This part fixes a belt tensioner to an engine and carries its swinging arm. Datum: pivot axis; z = 0 lies 0.6 mm in front of the engine's face, +z forward.

- Engine: M8 holes at (24.6, 33.8) and (24.6, -35.2); around the pivot, a pocket 68 mm across, 55 mm deep.
- Two bushes, 16 mm outside, 12 mm long; their 22 mm flanges seat at z = -5 and -44.9.
- Torsion spring: 5 mm square wire, mean radius 17.7, rising 5.6 mm a turn anticlockwise. Its cut end, at 205° and z = -39.5, pushes clockwise with 20.6 N m.
- A friction pad rubs a bore of radius 28 at z = 10.5, narrowing 2° rearward to z = -0.5.
- The arm's finger (radii 35 to 42, from z = 2.5 forward) must stop against faces at 99° and 181°, with 45 N m. The arm's underside is at z = 13.5.

Belt load: 1,100 N at z = 34.75. Hot, wet, gritty. 200,000 a year.

The load hangs far in front of the bushes, so the hub between them is the critical place. Reckoned at the bushes' middles, the front one takes 2,750 N, which bends the hub's root by 2,750 × 29.5 / 1,355 = 60 MPa. I therefore give the cup a floor about 6 mm thick and a 2.8 mm fillet at the hub, while the cup's wall stays at 2.6 mm.

Pressure die casting in A380 suits the cup, ears and stops in one piece, with 1 to 3° of draft. The bushes' bore, the rear bush's seat, the mounting feet and the holes are then cut from the back in one set-up.

The spring's end meets a butt 4.6 mm high, blended into the hub at 1.5 mm. A brace a quarter turn on holds the coil sideways, and two rests carry it.

One ear has a 9.2 mm hole, the other a slot 2 mm longer, which takes up errors in spacing. The lug at 181° stands 9 mm high, against 6.5 mm for the other, because it catches the arm when a belt breaks.

The model, in CadQuery:

```python
"""Housing."""

import cadquery as cq
from math import acos, asin, atan2, cos, degrees, radians, sin, tan

DRAFT, CUP_DRAFT = 3, 1.5
FLANGE_R, FLANGE_T, EDGE_R = 33.9, 6.5, 0.8
COLLAR_R, MOUTH_R, RIM_Z, BLEND_R = 30.5, 29.2, 10.5, 2
CUP_R, CUP_Z = 23.6, -40
EAR_X, EAR_YS, EAR_R, EAR_FLAT_R, EAR_SPREADS = 24.6, (33.8, -35.2), 9.4, 33.8, (112, 120)
MOUNT_D, SLOT_PLAY, MOUNT_CHAMFER = 9.2, 2, 0.4  # a hole and a slot, 69 apart, for the engine's two M8 bolts
LUG_R, LUG_AT, LUG_SPAN = 40.5, 99, 10
FREE_LUG_R, FREE_LUG_SPAN, FREE_LUG_H = 43.5, 22, 9  # catches the arm when the belt breaks
TICK_W, TICK_H = 1.3, 0.2  # index on the lug
CUP_WALL, FLOOR_Z, STEP_Z, BACK_R, BACK_Z = 2.6, -39.5, -4.5, 19, -45.5  # the floor carries the hub's bending
BORE_R, BORE_DRAFT, LEDGE_Z = 28, 2, -1  # friction bore
HUB_R, HUB_Z, HUB_FILLET, HUB_CHAMFER = 11.8, -5, 2.8, 1
SEAT_D, SEAT_Z = 24, -44.9  # spot face for the rear bush
FOOT_D, FOOT_Z, FOOT_BLEND = 18.6, -0.6, 2  # machined mounting faces, on feet that are blended into the flange against fatigue
REST_ANGLES, REST_SPAN = (55, 160), 12
TRAVEL = 42
FINGER_SPAN = 40
BUSH_OD = 16
WIRE = 5
COIL_R = 17.7
COIL_PITCH = 5.6
TURNS = 7.75
BUTT_H, BUTT_SPAN, BRACE_SPAN, SEAT_DRAFT = 4.6, 22, 30, 1  # each cut end pushes squarely on a butt, and the coil leans on a brace a quarter turn away
BUTT_ROOT = 1.5  # the floor's butt shares the hub's bending, so it is blended into the hub against fatigue
SHOE_AT = 115
EARS = [(EAR_X, y) for y in EAR_YS]
FINGER_AT = LUG_AT + TRAVEL
FREE_LUG_AT = FINGER_AT + FINGER_SPAN
COIL_AT = (SHOE_AT - 360 * TURNS) % 360
COIL_OUT = COIL_R + WIRE / 2


def polar(r, angle):
    return cq.Vector(r * cos(radians(angle)), r * sin(radians(angle)), 0)


def lean(height, angle=DRAFT):
    return height * tan(radians(angle))


def turned(*corners):
    """The body of revolution through corners (r, z) or (r, z, radius)."""
    profile = cq.Sketch().polygon([c[:2] for c in corners + corners[:1]])
    for u, v, radius in (c for c in corners if len(c) == 3):
        profile = profile.reset().vertices(cq.selectors.NearestToPointSelector((u, v, 0))).fillet(radius)
    return cq.Workplane("XZ").placeSketch(profile.reset()).revolve(360, (0, 0, 0), (0, 1, 0))


def bore_r(z):
    return BORE_R + lean(z - RIM_Z, BORE_DRAFT)


def rise(angle):
    """Of the spring's wire, over so many degrees."""
    return COIL_PITCH * angle / 360


def lug_walls(face_at, r, span, side):
    """The three walls of a lug, counterclockwise, each as the angle it faces and its distance from the axis."""
    lug = [polar(COLLAR_R, face_at), polar(r, face_at), polar(r, face_at + side * span), polar(COLLAR_R, face_at + side * (span + LUG_SPAN))][::side]
    walls = []
    for start, end in zip(lug, lug[1:]):
        along = end - start
        angle = degrees(atan2(along.y, along.x)) - 90
        walls.append((angle, start.dot(polar(1, angle))))
    return walls


def corner(one, other, r):
    """The arc (centre, radius) between two walls; the radius is negative in an inner corner."""
    (a, u), (b, v) = one, other
    return (polar(u - r, b - 90) - polar(v - r, a - 90)) * (1 / sin(radians(b - a))), r


def root(wall, side, r=-1.3):
    """The arc between the flange's rim and a wall that leaves it (side 1) or returns to it (side -1)."""
    angle, distance = wall
    return polar(FLANGE_R - r, angle + side * degrees(acos((distance - r) / (FLANGE_R - r)))), r


def flange_outline(z, inset=0):
    """The flange's outline at a height, with all walls moved in by inset: arcs, joined by their tangents."""
    ears = [(side * spread, cq.Vector(*ear, 0).dot(polar(1, side * spread)) + EAR_R) for ear, spread, side in zip(EARS, EAR_SPREADS, (1, -1))]
    load = lug_walls(LUG_AT, LUG_R, LUG_SPAN, -1)  # load stop
    free = lug_walls(FREE_LUG_AT, FREE_LUG_R, FREE_LUG_SPAN, 1)  # free stop
    rim = (cq.Vector(0, 0, 0), FLANGE_R)
    arcs = [
        (cq.Vector(*EARS[1], 0), EAR_R),
        (cq.Vector(*EARS[0], 0), EAR_R),
        corner(ears[0], load[0], -2.5),
        corner(load[0], load[1], 1.3),
        corner(load[1], load[2], 1.3),
        root(load[2], -1),
        rim,
        root(free[0], 1),
        corner(free[0], free[1], 1.3),
        corner(free[1], free[2], 1.3),
        root(free[2], -1),
        rim,
        root(ears[1], 1),
    ]
    normals = []  # of the tangent from each arc to the next
    for (a, r), (b, s) in zip(arcs, arcs[1:] + arcs[:1]):
        gap = b - a
        normals.append(polar(1, degrees(atan2(gap.y, gap.x) - acos(round((r - s) / gap.Length, 12)))))
    arcs = [(centre + cq.Vector(0, 0, z), r - inset) for centre, r in arcs]
    edges = []
    at = arcs[-1][0] + normals[-1] * arcs[-1][1]
    for (centre, r), first, last in zip(arcs, normals[-1:] + normals[:-1], normals):
        start, middle, end = (centre + n.normalized() * r for n in (first, first + last, last))
        if (start - at).Length > 0.001:
            edges.append(cq.Edge.makeLine(at, start))
            at = start
        edges.append(cq.Edge.makeThreePointArc(at, middle, end))
        at = end
    return cq.Wire.assembleEdges(edges)


def drafted_flange(start, end):
    """The flange's outline drawn from z = start to z = end; it narrows on the way."""
    return cq.Workplane(obj=cq.Solid.makeLoft([flange_outline(start), flange_outline(end, lean(end - start))], True))


def wedge(start, end, level, angle=DRAFT):
    """The space between two drafted walls, which are radial at level."""
    below, height = 5, 15
    apex = polar(-lean(below, angle) / sin(radians((end - start) / 2)), (start + end) / 2)
    points = [apex, apex + polar(2 * LUG_R, start), apex + polar(2 * LUG_R, end)]
    return cq.Workplane("XY", origin=(0, 0, level - below)).polyline([(p.x, p.y) for p in points]).close().extrude(height, taper=angle)


def seat(inner, start, span, top, level, angle=DRAFT):
    """A drafted block on the cup's floor, from a radius out into the cup's wall; it has its own size at level."""
    ring = turned((inner - lean(level - base, angle), base), (CUP_R - 1, base), (CUP_R - 1, top), (inner + lean(top - level, angle), top))
    return ring.intersect(wedge(start, start + span, level, angle))


def foot(z):
    centre = cq.Vector(FOOT_D / 2, -FOOT_BLEND, 0)
    toe = 180 - degrees(asin(1 + z / FOOT_BLEND))
    start, middle = (centre + polar(FOOT_BLEND, angle) for angle in (toe, (toe + 90) / 2))
    return (
        cq.Workplane("XZ")
        .moveTo(0, z)
        .lineTo(start.x, start.y)
        .threePointArc((middle.x, middle.y), (FOOT_D / 2, 0))
        .lineTo(FOOT_D / 2, -z)
        .lineTo(0, -z)
        .close()
        .revolve(360, (0, 0, 0), (0, 1, 0))
    )


boss_r, blend_z, hub_root = EAR_R - 0.2, FLANGE_T - 1, HUB_R + lean(HUB_Z - FLOOR_Z, CUP_DRAFT)
collar_root, cup_top, base = COLLAR_R + 0.2, CUP_R + lean(-CUP_Z, CUP_DRAFT), FLOOR_Z - 1

# bosses, blended into the flange, each with a flat toward the cup
boss = turned((0, 1), (EAR_R + 3, 1), (EAR_R + 3, blend_z), (boss_r - lean(blend_z), blend_z, 2.5),
              (boss_r - lean(RIM_Z), RIM_Z, 0.5), (0, RIM_Z)).rotate((0, 0, 0), (0, 0, 1), 180)
bosses = (
    boss.translate((*EARS[0], 0))
    .union(boss.translate((*EARS[1], 0)))
    .intersect(drafted_flange(-1.5, RIM_Z + 1))
    .cut(cq.Solid.makeCone(EAR_FLAT_R - lean(RIM_Z + 1), EAR_FLAT_R, RIM_Z + 1))
)

# the free stop stands higher than the flange, tied to the collar
stop = drafted_flange(0, FREE_LUG_H).intersect(wedge(FREE_LUG_AT - 6, FREE_LUG_AT + FREE_LUG_SPAN + LUG_SPAN, 0))

tick = (
    cq.Workplane("XY")
    .moveTo(LUG_R + (TICK_H - 2) / 2, 0)
    .rect(TICK_H + 2, TICK_W)
    .extrude(blend_z - 0.5, taper=DRAFT)
    .rotate((0, 0, 0), (0, 0, 1), LUG_AT - LUG_SPAN / 2)
)

# seat of the spring's first coil
hub_top = FLOOR_Z + 2 * BUTT_H
hub = turned((0, base), (hub_root + lean(FLOOR_Z - base, CUP_DRAFT), base), (hub_root - lean(hub_top - FLOOR_Z, CUP_DRAFT), hub_top), (0, hub_top))
butt = (
    seat(HUB_R - 1, COIL_AT - BUTT_SPAN, BUTT_SPAN, FLOOR_Z + BUTT_H, FLOOR_Z, SEAT_DRAFT)
    .union(hub)
    .edges(cq.selectors.BoxSelector((-HUB_R - 2, -HUB_R, FLOOR_Z), (0, HUB_R, FLOOR_Z + BUTT_H + 1)))
    .fillet(BUTT_ROOT)
)
brace = seat(COIL_OUT, COIL_AT + 90 - BRACE_SPAN / 2, BRACE_SPAN, FLOOR_Z + rise(90) + BUTT_H, FLOOR_Z + rise(90), SEAT_DRAFT)
rests = [seat(COIL_R - 1.5, (COIL_AT + angle) % 360, REST_SPAN, FLOOR_Z + rise(angle) - 0.02, base) for angle in REST_ANGLES]

housing = (
    drafted_flange(0, FLANGE_T)
    .faces(">Z")
    .edges()
    .fillet(EDGE_R)
    .union(bosses)
    .union(stop)
    .union(tick)
    .union(turned((0, BACK_Z), (BACK_R, BACK_Z, BLEND_R), (CUP_R, CUP_Z, BLEND_R), (cup_top, STEP_Z, BLEND_R), (COLLAR_R, STEP_Z, 1.5), (collar_root, 0, 1), (collar_root + BLEND_R, 0),
                  (collar_root + BLEND_R, FLANGE_T), (collar_root, FLANGE_T, BLEND_R), (COLLAR_R, RIM_Z, 0.6), (0, RIM_Z)))
    .cut(turned((0, HUB_Z), (HUB_R, HUB_Z, 0.5), (hub_root, FLOOR_Z, HUB_FILLET), (CUP_R - CUP_WALL, FLOOR_Z, 1.2), (cup_top - CUP_WALL, LEDGE_Z, 1),
                (bore_r(LEDGE_Z), LEDGE_Z, 0.5), (bore_r(RIM_Z - 1.5), RIM_Z - 1.5), (MOUTH_R, RIM_Z), (0, RIM_Z)))
)
for part in (butt, brace, *rests):
    housing = housing.union(part)

for x, y in EARS:
    housing = housing.union(foot(FOOT_Z).translate((x, y, 0)))

mount_holes = (
    cq.Workplane("XY")
    .moveTo(*EARS[0])
    .circle(MOUNT_D / 2)
    .moveTo(*EARS[1])
    .slot2D(SLOT_PLAY + MOUNT_D, MOUNT_D, 90)
    .extrude(RIM_Z, both=True)
)
housing = (
    housing.cut(mount_holes)
    .edges(">Z")
    .filter(lambda e: any((e.startPoint() - cq.Vector(x, y, RIM_Z)).Length < MOUNT_D / 2 + SLOT_PLAY for x, y in EARS))
    .chamfer(MOUNT_CHAMFER)
)

r, c = BUSH_OD / 2, HUB_CHAMFER
housing = housing.cut(turned((0, BACK_Z), (SEAT_D / 2, BACK_Z), (SEAT_D / 2, SEAT_Z), (r + c, SEAT_Z), (r, SEAT_Z + c), (r, HUB_Z - c), (r + c, HUB_Z), (0, HUB_Z)))

result = housing
```
